Owners lift the filter out of a pool robot by a handle that folds flush into its top. Folded, it must also latch the lid down; raised, it lets go. A full filter pulls 40 N.

Datum: robot's middle, y to the tail, z from the pool floor, in mm.

- Pivots: two 4 mm pins on the line y -21, z 265, standing out of the lid's sides from x ±96 to ±107. Each carries a rubber sleeve, 8 across, from 99 to 104, that should rub to keep the handle folded.
- Lid: fills the space between the arms, behind y -77.
- Recess in the body: x ±107, front at y -112.6, 10 deep below the top face.
- Finger recess: a tongue of the lid runs forward under the grip. It is hollowed down to z 227, x ±38 and back to y -91 at its floor, and open in front.
- Latch: a slot from x ±87 to ±101 and y -42 to -22. Behind it a fixed ledge has its underside at z 252, rising about 0.6 toward the tail over the next 7. The pump draws from the body under the slot, so pool water must not get there through the handle's hollow.

Swing is 98 degrees. Fingers come from the front. Sun and chlorine. 40,000 a year.

The recess and the lid between them leave a U: two arms from the pins and a cross grip in front, about 89 mm from the pivots. I mould it in ASA for the sun, hollow from below with 2.1 mm side walls, and shape its top to lie flush. A thin wall across each arm's hollow, at y -46, keeps pool water from the slots.

The latch costs no extra part. Under each arm a 2 mm thick hook reaches 17.5 mm below the pivot. Folded, its toe lies under the ledge for 7 mm. Raising the handle swings the toe forward and out through the slot. An upward pull on the lid bears on the toe at the slot's edge, where the ledge is lowest. That is 1 mm ahead of the pivots, so the pull presses the handle shut. Should warped mouldings bring the contact to the toe's tip, 6 mm behind the pivots, the pull turns the handle open, with 40 x 6 = 240 N mm if a full filter hangs on the latch, and the sleeves' friction must resist that.

A notch in the front wall lets fingers in under the grip, where 13 ribs give hold and stiffen the skin. Each arm's hollow presses the rubber sleeve by 0.5 mm, which gives the friction. A slide in the mould forms each pivot hole and hook.

The model, in CadQuery:

```python
"""Filter handle."""

import math
import cadquery as cq

WALL = 2.5
RIB = 2
DRAFT = 1
SLIGHT = 0.6
INSIDE_R = 1.5
FAR = 400  # beyond the robot
SHELL_LEVELS = range(100, 291, 19)
BAR_TOP = 202
RIDGE = [(-185, 232), (-153, 247.5), (-130, 254), (-104, 260.5), (-73, 267), (-14, 274), (60, 277), (135, 274), (190, 260)]
SHOULDER = [(0, 0), (45, 0), (80, 0), (105, -3), (135, -15)]  # x, and the fall from the ridge
VALLEY = [(-135, 59, 245, 0.8), (-104, 61, 250.5, 1), (-76, 66, 256.5, 1.6), (-20, 68, 262, 4), (30, 65, 264.5, 5), (85, 59, 265.5, 4.5), (135, 52, 263, 3.5), (190, 45, 255, 2)]  # y, half width, height and crown of its floor
VALLEY_FLANK, VALLEY_GUTTER = 0.62, 9
RECESS = 10  # depth of lid and handle in the frame
LID_REAR, HANDLE_FRONT, HANDLE_REAR = 88, -110, -77
HANDLE_OUT = [(84, HANDLE_FRONT), (104, -105), (107, -60), (107, -13)]
HANDLE_IN = [(96, -13), (96, -36), (90, -71), (82, HANDLE_REAR)]
TONGUE_FOOT = 220
TONGUE_TOP = 240
GRIP_HALF = 39
GRIP_RIBS = 13
GRIP_RISE = 5
PIVOT_Y = -21
PIVOT_Z = 265
PIVOT_D = 4
KNUCKLE_R = 7.6
HOOK = [(-7, -1), (-7, -14), (-4, -17.5), (6, -17.5), (6, -13), (-2, -13), (-2, -1)]  # y and z from the pivot
BRAKE_D = 8
BRAKE_SQUEEZE = 0.5
DAM_Y = -46


def lean(height, draft=DRAFT):
    return abs(height) * math.tan(math.radians(draft))


def both(half):
    """A closed outline from its +x half, given from front to back."""
    return [*half, *((-x, y) for x, y in reversed(half) if x)]


def oblong(half, front, back, x=0):
    return [(x + half, front), (x + half, back), (x - half, back), (x - half, front)]


def grown(points, by):
    """An anticlockwise outline with each side moved outward."""
    out, spots = [], [complex(*p) for p in points]
    for a, b, c in zip([spots[-1], *spots], spots, [*spots[1:], spots[0]]):
        u, v = (b - a) / abs(b - a), (c - b) / abs(c - b)
        way = (u + v) / (1 + (u * v.conjugate()).real)
        out.append((b.real + by * way.imag, b.imag - by * way.real))
    return out


def outline(points, radius=0, grow=0, least=0.4):
    """A wire around the points, grown all round, with round corners that keep the least radius."""
    corners = [cq.Vector(x, y, 0) for x, y in grown(points, grow)]
    face = cq.Face.makeFromWires(cq.Wire.makePolygon(corners, close=True))
    if radius:
        for corner, a, b, c in zip(corners, [points[-1], *points], points, [*points[1:], points[0]]):
            convex = (b[0] - a[0]) * (c[1] - b[1]) - (b[1] - a[1]) * (c[0] - b[0]) > 0
            vertex = min(face.Vertices(), key=lambda v: (v.Center() - corner).Length)
            face = face.fillet2D(max(radius + (grow if convex else -grow), least), [vertex])
    return face.outerWire()


def prism(points, z0, z1, radius=0, grow=0, draft=DRAFT, least=0.4):
    """The outline at z0, narrowing toward z1 by the draft."""
    ends = [outline(points, radius, grow - lean(z - z0, draft), least).moved(cq.Location((0, 0, z))) for z in (z0, z1)]
    return cq.Workplane(obj=cq.Solid.makeLoft(ends, True))


def across(points, x0=-FAR / 2, x1=FAR / 2):
    """An outline seen from the side (y, z), run from x0 to x1."""
    return cq.Workplane("YZ", origin=(x0, 0, 0)).polyline(points).close().extrude(x1 - x0)


def deck(drop=0.0):
    """All that lies under the top's crowned face, before the valley is cut."""
    rims = []
    for y, z in RIDGE:
        line = [(x, z + fall - drop) for x, fall in [(-x, fall) for x, fall in SHOULDER[:0:-1]] + SHOULDER]
        rims.append(
            cq.Workplane("XZ", origin=(0, y, 0))
            .spline(line)
            .lineTo(line[-1][0], BAR_TOP - drop)
            .lineTo(line[0][0], BAR_TOP - drop)
            .close()
            .val()
        )
    return cq.Workplane(obj=cq.Solid.makeLoft(rims))


def valley(drop=0.0):
    """The trough between the two ridges: flanks, gutters and a crowned panel."""
    rims = []
    for y, half, z, crown in VALLEY:
        z, inner = z - drop, half - VALLEY_GUTTER
        right = [(half, z), (half + 40, z + 40 * VALLEY_FLANK), (half + 40, z + 60)]
        rims.append(
            cq.Workplane("XZ", origin=(0, y, 0))
            .moveTo(-inner, z)
            .threePointArc((0, z + crown), (inner, z))
            .polyline(both(right), includeCurrent=True)
            .close()
            .val()
        )
    return cq.Workplane(obj=cq.Solid.makeLoft(rims))


def top(drop=0.0):
    """All that lies under the top's face, lowered by drop."""
    return deck(drop).cut(valley(drop))


def handle_plan():
    return both([*HANDLE_OUT, *HANDLE_IN])


def pivot(d, x0, x1):
    return cq.Workplane("YZ", origin=(x0, PIVOT_Y, PIVOT_Z)).circle(d / 2).extrude(x1 - x0)


def ahead_of(y):
    return across(oblong(FAR, 0, FAR, y - FAR))


def underside():
    """All that lies under the inner face of lid and handle, which is blended along the valley's creases."""
    front, back = HANDLE_FRONT - 5, LID_REAR + 7
    return (
        top(WALL)
        .intersect(prism(oblong(120, front, back), TONGUE_FOOT + 5, SHELL_LEVELS[-1], draft=0))
        .edges()
        .filter(lambda e: e.BoundingBox().ylen > back - front - 1 and abs(e.Center().x) < 110)
        .fillet(4 * INSIDE_R)
    )


def room_under(plan, wall):
    """The hollow of lid or handle, with round corners."""
    low = TONGUE_FOOT + 10
    return (
        prism(plan, low, SHELL_LEVELS[-1], 3, -wall, SLIGHT, least=INSIDE_R + 0.5)
        .intersect(underside())
        # the rim, where the side walls meet the roof
        .faces()
        .filter(lambda f: f.BoundingBox().zmin < low + 1)
        .edges()
        .filter(lambda e: e.BoundingBox().zmin > low + 1)
        .fillet(INSIDE_R)
    )


def grip_notch():
    return both([(GRIP_HALF + 8, TONGUE_FOOT + 10), (GRIP_HALF - 1, TONGUE_TOP + GRIP_RISE)])


low, high, wall = TONGUE_FOOT + 10, SHELL_LEVELS[-1], RIB + 0.2

# all under the arms but their knuckles, and the corner behind these
beneath = (
    top(RECESS)
    .union(across(oblong(10, TONGUE_TOP, high, PIVOT_Y + 10)))
    .cut(pivot(2 * KNUCKLE_R, -FAR / 2, -HANDLE_IN[0][0] + 2))
    .cut(pivot(2 * KNUCKLE_R, HANDLE_IN[0][0] - 2, FAR / 2))
)

room = (
    room_under(handle_plan(), wall)
    .intersect(ahead_of(PIVOT_Y + BRAKE_D / 2 - BRAKE_SQUEEZE))
    .cut(prism(oblong(FAR / 2, DAM_Y - 0.5, DAM_Y + 0.5), low, high, draft=-SLIGHT))
)

# the fingers' grip
ribs = cq.Workplane()
step = 2 * (GRIP_HALF - 3) / (GRIP_RIBS - 1)
for k in range(GRIP_RIBS):
    ribs = ribs.union(prism(oblong(0.7, HANDLE_FRONT + 1, HANDLE_FRONT + 14, (k - GRIP_RIBS // 2) * step), TONGUE_TOP + 2, PIVOT_Z, draft=-DRAFT))
ribs = ribs.intersect(top(WALL / 2))

notch = cq.Workplane("XZ", origin=(0, HANDLE_FRONT + 5, 0)).polyline(grip_notch()).close().extrude(10)

handle = (
    prism(handle_plan(), low, high, 3, -0.1, SLIGHT)
    .intersect(top())
    .cut(beneath)
    .cut(room)
    .cut(notch)
    .union(ribs)
)
for side in (1, -1):  # hooks that latch under the shell's ledge
    plate = prism(oblong(1, PIVOT_Y - 20, PIVOT_Y + 20, side * (HANDLE_IN[0][0] + 1.5)), PIVOT_Z - 20, PIVOT_Z, draft=-SLIGHT)
    handle = handle.union(plate.intersect(across([(PIVOT_Y + y, PIVOT_Z + z) for y, z in HOOK])))
handle = handle.cut(pivot(PIVOT_D + 0.2, -FAR / 2, FAR / 2).cut(pivot(10, -HANDLE_IN[0][0] + 2, HANDLE_IN[0][0] - 2)))

result = handle
```
